In a robot's wrist, a short shaft carries the drive for the hand from one bevel pair to the next. Positions are along its axis, from the apex of the first pair.

- First mitre gear: bore 11.98 mm, from 12.5 to 24 mm, 4 mm keyway. Both gears have 22 teeth of module 1.5, 7 mm wide; the second pair's apex is at 60 mm.
- Ball bearing 6001 (12 x 28 x 8), from 24 to 32 mm. It holds the shaft endwise in the wrist body.
- Second mitre gear, facing back: the same bore and keyway, from 36 to 47.5 mm. It must be held endwise and come off for setting.
- Ball bearing 6901 (12 x 24 x 6), from -24 to -30 mm, in a wheel that turns separately. The shaft must be free to slide in it.
- Torque: 8 N m steady, 12 N m peak, both ways, at up to 1,920 rpm, in grease.

Make 1,200 a year.

All four neighbours have 12 mm bores, so the shaft is 12 mm with one 16 mm collar from 32 to 36 mm. The collar locates the bearing on one side and the second gear on the other. The first gear and both bearings slide on from the long end. That end is 11.97 mm as far as 12 mm, so they pass easily and the far bearing floats. From there the shaft is 12 mm, for a light press fit.

At 12 N m, torsion is 12,000/339 = 35 MPa, and about twice that at a keyseat. Bending is worse. The teeth push sideways at a mean radius of 14 mm, with 12,000/14 = 860 N, at 14 mm and at 46 mm along the shaft. With the wrist tilted far over, the two forces nearly oppose each other, and the moment at the first keyseat comes to at most 860 x 32/55 x 41 = 20,500 N mm. That is 20,500/170 = 121 MPa, or about 240 MPa with the keyseat's notch, and it reverses with every turn. At the steady 8 N m it is 160 MPa. C45 bears about 300 MPa in such bending, so it is enough without hardening, but the shaft must not get thinner. I turn it from bar, mill the two keyseats and grind the seats.

The shaft ends at 47 mm, half a millimetre inside the second gear, so a washer and an M4 screw pull that gear against the collar. Under the keyseat, 1.5 mm of steel remains round the M4 thread, which is why the thread is no larger.

CAD program (OpenSCAD, mm):

```openscad
// Cross shaft.

$fn = 96;

PITCH = 0.7;  // M4
KEY_DEPTH = 2.5;  // DIN 6885: depth in shaft, for a key 4 wide
LEAD_IN = 0.5;
SLIP = 0.03;
eps = 0.01;

MODULE = 1.5;
CHEEK_SHAFT_TEETH = 20;
HAND_GEAR_TEETH = 60;
CHEEK_Y = MODULE * (CHEEK_SHAFT_TEETH + HAND_GEAR_TEETH) / 2;
MITRE_BACK = 24;
MITRE_KEY = 17;
SMALL_KEY = [4, 8];  // width, length
B6001 = [12, 28, 8];
CROSS_SHOULDER = MITRE_BACK + B6001[2];

SHAFT_D = B6001[0];
COLLAR_D = 16;
START = -30;
SLIP_END = 12;
COLLAR_END = CHEEK_Y - MITRE_BACK;
END = CHEEK_Y - 13;

// A body of revolution with a lead-in on each square outside corner.
module turned() {
    slip_r = (SHAFT_D - SLIP) / 2;
    r = SHAFT_D / 2;
    collar_r = COLLAR_D / 2;
    rotate_extrude()
        polygon([
            [0, START],
            [slip_r - LEAD_IN, START],
            [slip_r, START + LEAD_IN],
            [slip_r, SLIP_END],
            [r, SLIP_END],
            [r, CROSS_SHOULDER],
            [collar_r - LEAD_IN, CROSS_SHOULDER],
            [collar_r, CROSS_SHOULDER + LEAD_IN],
            [collar_r, COLLAR_END - LEAD_IN],
            [collar_r - LEAD_IN, COLLAR_END],
            [r, COLLAR_END],
            [r, END - LEAD_IN],
            [r - LEAD_IN, END],
            [0, END]
        ]);
}

// A round-ended slot along z; length is its straight part.
module keyseat(d, z, width, length) {
    translate([d / 2 - KEY_DEPTH, 0, z])
        hull()
            for (end = [-1, 1])
                translate([0, 0, end * length / 2])
                    rotate([0, 90, 0])
                        cylinder(d = width, h = 2 * width);
}

// Threads are plain, at their major diameter.
module end_thread(z, size, depth) {
    translate([0, 0, z - depth])
        cylinder(d = size, h = depth + eps);
    translate([0, 0, z - depth - 3])
        cylinder(d = size - PITCH, h = 3 + eps);
}

difference() {
    turned();
    for (z = [MITRE_KEY, CHEEK_Y - MITRE_KEY])
        keyseat(SHAFT_D, z, SMALL_KEY[0], SMALL_KEY[1]);
    end_thread(END, 4, 11);
}
```
